The chest of a dressed, seated figure: it fills the jacket and covers the electronics. Datum: neck axis x = y = 0, heights from the floor, front is −y.

- Jacket's outer face, half width and front: 141 and 136 at 795; 124 and 134 at 895; 133 and 143 near 1,015; 163 and 113 near 1,110. The bust adds 11 mm at x = ±70. A skirt band lies under it at the waist.
- Ends: waist 795, collar 1,191. The arms begin at x = ±137. The neck needs 61 mm radius.
- Back shell: meets it at y = −8, with 2.9 mm tapping screws from behind at (±115, 835) and (±113, 985).
- Hatch: 136 × 170 mm, corners 10, centred at 979; M3 screws at x = ±40, 77 mm above and below centre, seated at y = −120.
- A loudspeaker behind it at height 1,088 must be heard.
- Load: 0.5 kg of jacket. Two a year.

The jacket gives the form, and only its own weight rests on it, so a thin shell is enough. At two a year I print it in PETG rather than build a mould. It stands upright on its flat waist, which keeps most of the chest free of supports, though not the flat tops of the shoulders, the upper edge of the hatch's opening, the lugs and the bosses, and puts the layers level.

The wall is 3 mm thick and lies 1.7 mm under the jacket's outer face. Toward the waist it draws in a further 2.8 mm for the skirt's band. The armholes end in blunt edges just inside the arms' faces, and the neck is cut to 63 mm radius.

Bosses at the rear edge have 2.3 mm pilot holes, 12 mm deep, so the tapping screws need no inserts: this joint is seldom opened. The hatch is opened more often, so its four lugs have 4 mm holes for threaded inserts. The lugs stand behind the opening's upper and lower edges and leave its middle free for hands.

Seven 6 mm holes let the voice out under the jacket.

The model, in CadQuery:

```python
"""Torso front. Its hatch lays the control board open."""

import cadquery as cq
from math import copysign, cos, exp, hypot, radians, sin

WAIST_Z = 795
SHELL = 3
EASE, WAISTBAND = 1.7, 2.8  # from the jacket's face to the mannequin, and the room for the skirt under it
TRUNK = [(171, 684, -165, 710, 134, 670, 2.5), (160, 725, -147, 741, 122, 725, 2.5), (141, WAIST_Z, -136, WAIST_Z, 103, WAIST_Z, 2.4), (128, 850, -133, 850, 92, 850, 2.35),
         (124, 895, -134, 895, 88, 895, 2.4), (127, 955, -139, 955, 90, 955, 2.65), (133, 1015, -143, 1015, 94, 1015, 2.9), (146, 1070, -133, 1065, 96, 1070, 2.8),
         (163, 1118, -113, 1106, 93, 1120, 2.5), (168, 1153, -96, 1129, 86, 1156, 2.2), (122, 1175, -80, 1144, 75, 1182, 2.05), (62, 1196, -67, 1153, 62, 1203, 2)]
BUST = (70, 1012, 46, 50, 11)  # left and right alike: x, z, half width, half height, how far out


def curve(keys, rows):
    """A function that gives the row at any key, on smooth curves that never overshoot the rows."""
    rates = [[(v - u) / (q - p) for u, v in zip(a, b)] for a, b, p, q in zip(rows, rows[1:], keys, keys[1:])]
    slopes = [rates[0], *([2 * p * q / (p + q) if p * q > 0 else 0 for p, q in zip(a, b)] for a, b in zip(rates, rates[1:])), rates[-1]]

    def row(key):
        key = min(max(key, keys[0]), keys[-1])
        k = min(sum(other <= key for other in keys), len(keys) - 1) - 1
        h = keys[k + 1] - keys[k]
        t = (key - keys[k]) / h
        return [(1 + 2 * t) * (1 - t) ** 2 * a + t * (1 - t) ** 2 * h * p + t * t * (3 - 2 * t) * b + t * t * (t - 1) * h * q for a, b, p, q in zip(rows[k], rows[k + 1], slopes[k], slopes[k + 1])]
    return row


def steps(start, end, count):
    return [start + (end - start) * k / (count - 1) for k in range(count)]


def oval(bearing, n):
    """Across and forward on a unit outline of fullness n; the bearing, in degrees, runs from the front to the left."""
    s, c = sin(radians(bearing)), cos(radians(bearing))
    r = (abs(s) ** n + abs(c) ** n) ** (-1 / n)
    return r * s, r * c


def swell(x, z, spots):
    return sum(out * exp(-((x - side * cx) / w) ** 2 - ((z - cz) / h) ** 2) for cx, cz, w, h, out in spots for side in ((1, -1) if cx else (1,)))


def inset(grid, depth):
    """The same net of points, moved square to itself; rings run from the front to the left, and follow each other upward."""
    def normal(i, j):
        ring = grid[i]
        a, b = ring[j - 1], ring[(j + 1) % len(ring)]
        return (b - a).cross(grid[min(i + 1, len(grid) - 1)][j] - grid[max(i - 1, 0)][j]).normalized()
    return [[p - normal(i, j) * depth for j, p in enumerate(ring)] for i, ring in enumerate(grid)]


def spline(points, ways, pace):
    return cq.Edge.makeSpline(points, ways, parameters=[float(pace * k) for k in range(len(points))], scale=False)


def hoop(ring):
    """A closed section through the points, in two halves. They meet smoothly but run at different paces, which keeps a loft from twisting."""
    count, half = len(ring), len(ring) // 2

    def way(k):
        return ((ring[(k + 1) % count] - ring[k - 1]) * 8 - ring[(k + 2) % count] + ring[k - 2]) * (1 / 12)
    return cq.Wire.assembleEdges([spline((ring + ring)[k:k + half + 1], [way(k) * (1 / pace), way((k + half) % count) * (1 / pace)], pace) for k, pace in ((0, 1), (half, 2))])


def lump(grid):
    """A solid through rings of which the first and the last are flat."""
    return cq.Solid.makeLoft([hoop(r) for r in grid])


def wall(outer, inner):
    """A thin solid between two nets of points."""
    skins = [[f for f in lump(grid).Faces() if f.geomType() != "PLANE"] for grid in (outer, inner)]
    free = []
    for skin in skins:
        edges = [e for f in skin for e in f.Edges()]
        free.append([e for e in edges if sum(e.isSame(other) for other in edges) == 1])
    rims = [cq.Face.makeRuledSurface(a, min(free[1], key=lambda b: (b.Center() - a.Center()).Length)) for a in free[0]]
    return cq.Solid.makeSolid(cq.Shell.makeShell([*skins[0], *skins[1], *rims])).fix()


trunk_keys = [0]
for a, b in zip(TRUNK, TRUNK[1:]):
    trunk_keys.append(trunk_keys[-1] + hypot(b[0] - a[0], b[1] - a[1]))
trunk_row = curve(trunk_keys, TRUNK)


def trunk_point(row, bearing):
    half, z_side, front, z_front, back, z_back, n = row
    u, v = oval(bearing, n)
    x, z = half * u, z_side + ((z_front if v > 0 else z_back) - z_side) * cos(radians(bearing)) ** 2
    return cq.Vector(x, (front + back) / 2 - (back - front) / 2 * v - swell(x, z, [BUST]) * max(v, 0), z)


def trunk_grid(deep):
    """Closed rings from the waist to the neckline, so deep under the jacket's face."""
    keys = steps(trunk_keys[2], trunk_keys[-1], 40)
    face = [[trunk_point(trunk_row(key), b) for b in steps(0, 360, 49)[:-1]] for key in keys]
    grid = [[p + (q - p) * (deep + WAISTBAND * exp(-((p.z - WAIST_Z) / 50) ** 2)) for p, q in zip(*rings)] for rings in zip(face, inset(face, 1))]
    return [[cq.Vector(p.x, p.y, WAIST_Z) for p in grid[0]], *grid[1:]]


def trunk_form(deep):
    """The same as a solid, shut off at the neck."""
    grid = trunk_grid(deep)
    return lump(grid + [[cq.Vector(p.x * (1 - t / 3), p.y * (1 - t / 3), p.z + (1215 - p.z) * t) for p in grid[-1]] for t in (0.25, 0.5, 0.75, 1)])


HATCH = (136, 170, 10)
HATCH_Z = 979
HATCH_Y = -120
HATCH_GAP = 0.4
HATCH_SCREWS = [(x, HATCH_Z + up * (HATCH[1] / 2 - 8)) for up in (-1, 1) for x in (-40, 40)]
SHOULDER_X = 137
SPEAKER_Z = 1088
TORSO_PART_Y, TORSO_SCREWS, NECK_HOLE_R = -8, [(115, 835), (113, 985)], 61
COLLARBONE_Z = 1191
INSERT = (4, 4)


def slab(x0, x1, y0, y1, z0, z1):
    return cq.Workplane(origin=(min(x0, x1), min(y0, y1), min(z0, z1))).box(abs(x1 - x0), abs(y1 - y0), abs(z1 - z0), centered=False)


def hatch_prism(less, start=HATCH_Y + 20):
    wide, high, corner = HATCH
    return (
        cq.Workplane("XZ", origin=(0, start, HATCH_Z))
        .rect(wide - 2 * less, high - 2 * less)
        .extrude(60)
        .edges("|Y")
        .fillet(corner - less)
    )


screws = [(side * x, z) for x, z in TORSO_SCREWS for side in (1, -1)]
middle = trunk_form(EASE + SHELL / 2)

torso = cq.Workplane(obj=wall(trunk_grid(EASE), trunk_grid(EASE + SHELL)))
for x, z in screws:
    boss = slab(x - copysign(6, x), x * 1.2, TORSO_PART_Y - 16, TORSO_PART_Y + 10, z - 6, z + 6)
    torso = torso.union(boss.intersect(middle))
for side in (1, -1):  # armholes with a blunt edge
    shoulder = slab(side * (SHOULDER_X - 1), side * 200, -120, 120, 1040, 1200)
    section = shoulder.intersect(middle).faces("|X").val().moved(cq.Location(cq.Vector(side, 0, 0)))
    torso = torso.cut(shoulder).cut(cq.Workplane(obj=cq.Solid.extrudeLinear(section, cq.Vector(-7 * side, 0, 0))))
torso = torso.cut(cq.Workplane(origin=(0, 0, 1120)).circle(NECK_HOLE_R + 2).extrude(110))

front = (
    torso
    .intersect(slab(-200, 200, -200, TORSO_PART_Y, 700, COLLARBONE_Z), clean=False)
    .cut(hatch_prism(0), clean=False)
)
for x, z in HATCH_SCREWS:
    lug = (
        slab(x - 6, x + 6, HATCH_Y + 8, -170, z - copysign(6, z - HATCH_Z), z + copysign(15, z - HATCH_Z))
        .intersect(middle, clean=False)
        .cut(hatch_prism(-HATCH_GAP, HATCH_Y), clean=False)
    )
    front = front.union(lug, clean=False)
front = front.cut(cq.Workplane("XZ", origin=(0, HATCH_Y, 0)).pushPoints(HATCH_SCREWS).circle(INSERT[0] / 2).extrude(-9), clean=False)
front = front.cut(cq.Workplane("XZ", origin=(0, TORSO_PART_Y, 0)).pushPoints(screws).circle(2.3 / 2).extrude(12), clean=False)

# the voice's way out
front = front.cut(cq.Workplane("XZ", origin=(0.01, -90, SPEAKER_Z)).circle(3).extrude(60), clean=False)
front = front.cut(cq.Workplane("XZ", origin=(0, -90, SPEAKER_Z)).polarArray(11, 30, 360, 6).circle(3).extrude(60), clean=False)

result = front
```
